In a robotic lawn mower the blade motor moves up and down to set the cutting height. This part holds the motor, keeps it dry and slides in a fixed plastic drum. Heights start at the top of the guard plate bolted under it.

1. Motor: 57 mm across, 82 long, 160 W, shaft down, with a 20 mm spigot and four M4 threads on a 20 mm radius. Its screws come from below, each with a bonded seal 7 mm across under its head. Its heat must reach the guard plate.
2. Shaft seal: 22 mm outside, 7 wide. It may reach 3 mm below the datum.
3. Drum: 80.35 mm bore, 74 long, with O-ring, then 9 mm more at the bottom for the wiper. Its top is at 129 at the lowest cut, where this part must stop on it, and at 89 at the highest.
4. Lifting yoke: a 96 mm ring at 135, four M4 screws on a 43.5 mm radius.
5. Guard plate: four M4 screws on a 34 mm radius, with no leak into the motor space.
6. A root can push up with 90 N, 190 mm off the axis.
7. The owner reads the height on it at the drum's lower edge, which is at 46 at the lowest cut, 24 mm, and at 6 at the highest, 64 mm.
8. Wet clippings. 2,000 a year.

Heat decides the material: the motor stands on the floor, and an aluminium floor passes its losses straight to the guard plate. Floor, wall, flange and screw bosses in one piece suit die casting in A380 at 2,000 a year; from solid, most of the metal would become chips.

The inside keeps its casting draft, since nothing fits there. The wall is about 4 mm at the foot and 2.3 under the flange. The outside is cast with stock and turned to 80 mm, which leaves 0.35 mm of play in the drum. Hard anodising, 25 µm, protects it against grit under the wiper.

A root's 90 N × 190 mm = 17 N·m becomes about 230 N at each end of the 74 mm guide, which is light for faces this wide.

The 6 mm flange fills the space from 129 to 135: its underside is the lower stop, its top carries the yoke. The guard's screw holes are blind. A short nose below the floor houses the seal. Eight turned rings, 5 mm apart, form the height scale.

The part in FreeCAD (millimetres):

```python
"""Motor cup."""

import math
import FreeCAD as App
import Part
from FreeCAD import Vector

CUT_Z = 56
FLOOR_Z = 92
CUP_Z, CUP_D, CUP_H, CUP_FLOOR, CUP_NOSE, CUP_SCREW_R = CUT_Z + 22, 80, 135, 6, 3, 34
CUP_FLANGE_D, CUP_FLANGE_T, YOKE_SCREW_R, CUP_TAP = 96, 6, 43.5, (7.2, 8.5)  # the last: depth of thread and of drill for the guard's screws
BLADE_MOTOR, BLADE_MOTOR_CIRCLE_R, BLADE_SEAL, MOTOR_SPIGOT = (57, 82), 20, (12, 22), 20
TICKS = [FLOOR_Z - (CUP_Z - CUT_Z) - cut for cut in range(25, 61, 5)]  # rings for cuts of 25 to 60, read at the drum's lower edge, FLOOR_Z above the ground
UP, DOWN = Vector(0, 0, 1), Vector(0, 0, -1)


def tan(degrees):
    return math.tan(math.radians(degrees))


def sin(degrees):
    return math.sin(math.radians(degrees))


def cos(degrees):
    return math.cos(math.radians(degrees))


def outline(points):
    """A polygon through (r, z) or (r, z, corner radius)."""
    places = [Vector(p[0], 0, p[1]) for p in points]
    corners = []
    for k, p in enumerate(points):
        at = places[k]
        if len(p) > 2:
            a = (places[k - 1] - at).normalize()
            b = (places[(k + 1) % len(places)] - at).normalize()
            half = math.degrees(a.getAngle(b)) / 2
            run = p[2] / tan(half)
            middle = at + (a + b).normalize() * (p[2] / sin(half) - p[2])
            corners.append([at + a * run, middle, at + b * run])
        else:
            corners.append([at])
    edges = []
    for corner, following in zip(corners, corners[1:] + corners[:1]):
        if len(corner) > 1:
            edges.append(Part.Arc(*corner).toShape())
        edges.append(Part.LineSegment(corner[-1], following[0]).toShape())
    return Part.Face(Part.Wire(edges))


def spun(points):
    """A solid of revolution about z through (r, z) or (r, z, corner radius)."""
    return outline(points).revolve(Vector(0, 0, 0), UP, 360)


def peg(at, way, length, d, draft=0):
    """A boss or a hole: d across at its tip or mouth, and wider by the draft from there along way (narrower, if negative)."""
    if draft:
        return Part.makeCone(d / 2, d / 2 + length * tan(draft), length, at, way)
    return Part.makeCylinder(d / 2, length, at, way)


def drilled(at, depth, d):
    """A blind hole with the drill's point."""
    return spun([(0, 0), (d / 2, 0), (d / 2, depth), (0, depth + d / 2 / tan(59))]).translated(at)


def circle(r, count, start=0):
    """Evenly spaced points."""
    return [(r * cos(start + 360 * k / count), r * sin(start + 360 * k / count)) for k in range(count)]


def cup_screws():
    return circle(CUP_SCREW_R, 4, 45)


def yoke_screws():
    return circle(YOKE_SCREW_R, 4, 45)


def motor_screws():
    return circle(BLADE_MOTOR_CIRCLE_R, 4, 45)


def cup_casting():
    """The motor cup with stock on its outside and on both ends."""
    r, top, s, m, f = CUP_D / 2, CUP_H + 0.4, BLADE_SEAL[1] / 2, BLADE_MOTOR[0] / 2 - 3, CUP_FLANGE_D / 2
    neck = CUP_H - CUP_FLANGE_T - 0.3
    body = spun([(MOTOR_SPIGOT / 2 - 0.9, CUP_FLOOR), (MOTOR_SPIGOT / 2 - 0.6, 3.5), (s - 0.8, 3.5), (s - 0.4, -CUP_NOSE), (s + 2.9, -CUP_NOSE), (s + 3.1, -0.4, 0.8), (r + 0.3, -0.4), (r + 1.5, neck, 0.8),
                 (f + 0.3, neck), (f + 0.5, top), (r - 2.2, top), (r - 4.1, CUP_FLOOR - 2.5, 1.5), (m + 2.5, CUP_FLOOR - 2.5, 1), (m, CUP_FLOOR)])
    body = body.rotated(Vector(0, 0, 0), UP, 45)
    boss = peg(Vector(-CUP_SCREW_R, 0, CUP_TAP[1] + 3), DOWN, CUP_TAP[1], 7.2, 2)
    bosses = [boss.rotated(Vector(0, 0, 0), UP, angle) for angle in (45, 135, 225, 315)]
    holes = [peg(Vector(x, y, -0.4), UP, 8, 2.8, -1.5) for x, y in cup_screws()]
    return body.fuse(bosses).removeSplitter().cut(holes)


def cup_bore():
    """The seat of the shaft seal with its shoulder, and of the motor's spigot."""
    s, m, shoulder = BLADE_SEAL[1] / 2, MOTOR_SPIGOT / 2, 7 - CUP_NOSE
    return [(s + 0.3, -CUP_NOSE), (s, 0.6 - CUP_NOSE), (s, shoulder), (m, shoulder), (m, CUP_FLOOR)]


def cup_outside():
    """The face that slides in the drum, with the rings of the height scale, and the flange's underside."""
    r, neck = CUP_D / 2, CUP_H - CUP_FLANGE_T
    return [(r - 0.6, 0), (r, 1.6), *[p for z in TICKS for p in ((r, z - 0.5), (r - 0.2, z - 0.5), (r - 0.2, z + 0.5), (r, z + 0.5))], (r, neck), (CUP_FLANGE_D / 2, neck)]


f, nose = CUP_FLANGE_D / 2, BLADE_SEAL[1] / 2 + 2.6
part = cup_casting()
part = part.cut(spun([(nose, -CUP_NOSE), (nose, 0), *cup_outside(), (f, CUP_H), (0, CUP_H), (0, CUP_H + 1), (f + 5, CUP_H + 1), (f + 5, -CUP_NOSE)]))
part = part.cut(spun([(0, -CUP_NOSE), *cup_bore(), (0, CUP_FLOOR)]))
for x, y in cup_screws():
    part = part.cut(peg(Vector(x, y, 0), UP, CUP_TAP[0], 4))
    part = part.cut(drilled(Vector(x, y, 0), CUP_TAP[1], 3.3))
for x, y in yoke_screws():
    part = part.cut(peg(Vector(x, y, CUP_H), DOWN, CUP_FLANGE_T, 4))
for x, y in motor_screws():
    part = part.cut(peg(Vector(x, y, 0), UP, CUP_FLOOR, 4.5))

result = part.removeSplitter()
Part.show(result)
```
